- Housing at the end of a drone's rear arm. It joins the arm tube to the motor's seat and shelters a speed controller, a light and an aerial's root.
- Datum: rotor axis z (up), arm axis x (outward).
- Tube: 30 mm outside, ends at x −37; a 3 mm pin enters it from above at x −58.
- A rubber seal round the leads needs an 18 mm bore, 4 mm long, from x −37. Its 20.9 mm flange sits at the bore's inner end, x −33.
- Motor seat: 61.6 mm spigot from z 12 to 20 under a 68 mm flange. Four M3 screws enter radially at z 15.5, at 60, 120, 240 and 300° from x.
- The speed controller hangs from the seat down to about z 8.
- Light board: 36 x 10 x 1.6 mm, upright at x 21, centred on z −13.5, seen over about 47° each side of x.
- Aerial: M6 thread with a nut, pointing down at x −10.
- Thrust 60 N, torque 1.8 N m.
- Rain, IP54. 200 a year.

At 200 a year, a hollow shell with a socket, ribs and a curved window suits powder printing in PA12. It is printed with the motor side up, so that the seat's bore comes out round.

The housing is 68 mm across, flush with the seat's flange, with 3 mm walls. Its 62 mm bore leaves 0.2 mm round the spigot. The screws' heads are countersunk.

The tube's socket runs from x −79 to −37. That is 42 mm of engagement, with 0.1 mm all round for glue and at least 3 mm of nylon at the mouth. Powder printing holds only about ±0.3 mm, so a bore printed at 30.2 mm may come out too tight for the tube. It is drawn and printed at 29.7 mm and reamed to 30.2 mm before gluing. Its last 2 mm are printed at 30.7 mm, so that the reamer can run out there and the tube still reaches the bottom. The pin's hole is likewise printed at 2.5 mm and drilled to 3 mm. Thrust bends the socket at its mouth with 60 x 79 = 4.7 N m. The outside widens from the socket into the housing.

The light board drops into two slotted ribs from above. In front of it is a slot 3.5 mm high, inside a recess 2 mm deep that takes a bent lens flush with the surface.

The floor lies at z −24, below the light. It has the aerial's hole and a 2 mm drain.

With only 0.2 mm of play across in their openings, light board, lens and aerial may not go in at ±0.3 mm. These openings have 0.4 mm, which leaves at least 0.1 mm.

The model, in build123d:

```python
"""Rear pod."""

import math
from build123d import *

CORNER_T = 8
BOARD_T = 1.6
SPIGOT_D = 18
SPIGOT_L = 4
LEAD_IN = 0.4
TUBE_D = 30
GLUE_GAP = 0.1
PRINTED_PLAY = 0.4  # across the printed openings for light board, lens and aerial
REAM_STOCK = 0.5  # the tube's bore and the pin's hole are printed this much under size, then reamed to 30.2 and drilled to 3
REAM_RUN_OUT = 2  # length of the relief at the bore's blind end
TUBE_END = -37
CROSS_PIN_D = 3
CROSS_PIN_POD = -58
POD_D, POD_WALL, POD_RIM, POD_MOUTH, POD_BLEND = 68, 3, 20, -79, 4
POD_SEAL_X = TUBE_END + CORNER_T - SPIGOT_L  # seat of the seal that grips the leads
REAR_POD_END = -24
SEAT_SCREW_Z, SEAT_SCREW_ANGLES = 15.5, (60, 120, 240, 300)
LIGHT_Z, LIGHT_H, LIGHT_T, LIGHT_ANGLE = -13.5, 6.5, 2, 47
LIGHT_BOARD_X = 21
LIGHT_BOARD = (36, 10)
AERIAL_AT = -10
MIN_Z = (Align.CENTER, Align.CENTER, Align.MIN)
CUT = Mode.SUBTRACT


def sin(degrees):
    return math.sin(math.radians(degrees))


def cos(degrees):
    return math.cos(math.radians(degrees))


def rod(diameter, z0, z1, places=((0, 0),), plane=Plane.XY):
    """Round bosses or holes from z0 to z1, at places in a plane."""
    return [(plane * Solid.make_cylinder(diameter / 2, abs(z1 - z0), Plane((x, y, min(z0, z1))))) for x, y in places]


def lead_in(diameter, plane, places=((0, 0),)):
    """Chamfers at the mouths of bores that go into a face against its normal."""
    return [plane * Solid.make_cone(diameter / 2 - 0.1, diameter / 2 + LEAD_IN, LEAD_IN + 0.1, Plane((x, y, -LEAD_IN - 0.1))) for x, y in places]


def turned(profile):
    """The half section (radius, z) of a piece that is round about z."""
    with BuildSketch(Plane.XZ) as section:
        Polygon(*profile, align=None)
    return section.sketch


def radial(angle, z):
    """A plane on the z axis whose normal points outward at that angle."""
    return Plane((0, 0, z), x_dir=(0, 0, 1), z_dir=(cos(angle), sin(angle), 0))


def light_band(inner, outer, height):
    """A strip with round ends, bent round the pod."""
    with BuildPart() as band:
        with BuildSketch(Plane.XZ.rotated((0, 0, -LIGHT_ANGLE))):
            with Locations(((inner + outer) / 2, 0)):
                Rectangle(outer - inner + 2, height)
        revolve(axis=Axis.Z, revolution_arc=2 * LIGHT_ANGLE)
        for angle in (-LIGHT_ANGLE, LIGHT_ANGLE):
            add(rod(height - 0.02, inner - 1, outer + 1, plane=radial(angle, 0)))
        Cylinder(outer, 2 * height, mode=Mode.INTERSECT)
        Cylinder(inner, 2 * height, mode=CUT)
    return band.part


def pod_housing(outside, room, throat):
    """outside, room: half sections of the round housing. throat: (x, width, height, corner radius) of the tube's socket."""
    inner_r, (board_w, board_h) = POD_D / 2 - POD_WALL, LIGHT_BOARD
    floor = min(z for r, z in room if r == inner_r)
    with BuildPart() as pod:
        for x, width, height, corner in throat:
            with BuildSketch(Plane.YZ.offset(x)):
                RectangleRounded(width, height, corner)
        loft(ruled=True)
        revolve(turned(outside), Axis.Z)
        fillet([e for e in pod.edges() if abs(math.hypot((e @ 0.5).X, (e @ 0.5).Y) - POD_D / 2) < 0.01 and (e @ 0.5).X < -15 and abs((e @ 0.5).Z) < POD_RIM - 0.1], POD_BLEND)
        revolve(turned(room), Axis.Z, mode=CUT)
        add(rod(TUBE_D + 2 * GLUE_GAP - REAM_STOCK, POD_MOUTH, TUBE_END, plane=Plane.YZ) + rod(SPIGOT_D, TUBE_END, -20, plane=Plane.YZ) + rod(22, POD_SEAL_X, -20, plane=Plane.YZ), mode=CUT)
        add(lead_in(TUBE_D + 2 * GLUE_GAP, Plane((POD_MOUTH, 0, 0), z_dir=(-1, 0, 0))), mode=CUT)
        add(rod(TUBE_D + 2 * GLUE_GAP + REAM_STOCK, TUBE_END - REAM_RUN_OUT, TUBE_END, plane=Plane.YZ), mode=CUT)  # the reamer runs out here
        add(rod(CROSS_PIN_D - REAM_STOCK, 0, POD_RIM, [(CROSS_PIN_POD, 0)]), mode=CUT)
        with Locations([(LIGHT_BOARD_X + BOARD_T / 2, k * (board_w / 2 + 0.5), floor - 1) for k in (-1, 1)]):
            Box(5, 5, LIGHT_Z + board_h / 2 - floor + 1, align=MIN_Z)  # ribs that take the light board
        with Locations((LIGHT_BOARD_X + BOARD_T / 2, 0, LIGHT_Z - board_h / 2)):
            Box(BOARD_T + PRINTED_PLAY, board_w + PRINTED_PLAY, board_h + 1, align=MIN_Z, mode=CUT)
        with Locations((0, 0, LIGHT_Z)):
            add(light_band(POD_D / 2 - LIGHT_T, POD_D / 2 + 1, LIGHT_H + PRINTED_PLAY), mode=CUT)
            add(light_band(inner_r - 0.5, POD_D / 2, LIGHT_H - 3), mode=CUT)
        for angle in SEAT_SCREW_ANGLES:
            with Locations(radial(angle, SEAT_SCREW_Z).offset(POD_D / 2)):
                CounterSinkHole(1.7, 3.45, 5, 90)
    return pod.part


r, inner_r = POD_D / 2, POD_D / 2 - POD_WALL
outside = [(0, REAR_POD_END), (r - 2, REAR_POD_END), (r, REAR_POD_END + 2), (r, POD_RIM), (0, POD_RIM)]
room = [(0, REAR_POD_END + POD_WALL), (inner_r, REAR_POD_END + POD_WALL), (inner_r, POD_RIM), (0, POD_RIM)]
with BuildPart() as pod:
    add(pod_housing(outside, room, [(POD_MOUTH, 37, 37, 17), (-50, 38, 37, 17), (-18, 52, 39, 10)]))
    add(rod(6 + PRINTED_PLAY, REAR_POD_END, LIGHT_Z, [(AERIAL_AT, 0)]) + rod(2, REAR_POD_END, LIGHT_Z, [(10, 0)]), mode=CUT)  # aerial and drain

result = pod.part
```
